- Telescopes in a trolley's leg and carries one arm under a bank of feeders. Its height must suit machines set from 10 mm lower to 35 mm higher than normal, without steps.
- Heights are from the floor, at the normal setting.
- Leg: square tube, 42 mm inside, open top at 460. Two slots for M8 bolts in its front wall are centred at 295 and 370 and allow 25 mm of shift.
- The bolts end in a threaded bar inside the post.
- Arm: 40 mm square tube, underside at 592, welded on top.
- Load: 450 N, acting 375 mm behind the post.
- Painted after welding; 800 a year.

A 40 mm square tube slides in the 42 mm leg with 1 mm all round, and the bolts draw it against the leg's front wall. It reaches from 225 to 592, so 235 mm stand in the leg at the normal height.

Seven 9 mm holes in the front wall, 25 mm apart, match the slots' 25 mm of shift. Where one hole runs out of slot the next begins, so any height can be set. The bolts stand three pitches apart, and the holes give 37 mm down and 62 mm up.

The load bends the post with 450 x 375 = 169 N m. The weakest section above the leg is at a 14 mm hole at 534; with 4 mm walls and 5 mm corners it sees 38 MPa. Sawn S235 tube needs only drilling before it is welded.

The part in CadQuery (millimetres):

```python
"""Trolley post."""

import cadquery as cq


def square_tube(start, end, size, wall):
    outside = (
        cq.Workplane("XY", origin=(0, 0, start))
        .rect(size, size)
        .extrude(end - start)
        .edges("|Z")
        .fillet(wall + 1)
    )
    inside = (
        cq.Workplane("XY", origin=(0, 0, start))
        .rect(size - 2 * wall, size - 2 * wall)
        .extrude(end - start)
        .edges("|Z")
        .fillet(1)
    )
    return outside.cut(inside)


def row(count, pitch, middle=0):
    return [middle + (k - (count - 1) / 2) * pitch for k in range(count)]


POST = 40
ARM_Z = (592, 632)
POST_PITCH = 25
POST_HOLES = row(7, POST_PITCH, 320)  # with the leg's slots they set any height from 37 below normal to 62 above

front = cq.Workplane("XZ", origin=(0, -POST / 2, 0))

post = (
    square_tube(225, ARM_Z[0], POST, 4)
    .cut(front.pushPoints([(0, z) for z in POST_HOLES]).circle(9 / 2).extrude(-4))
    .cut(front.center(0, 534).circle(14 / 2).extrude(-4))
)

result = post
```
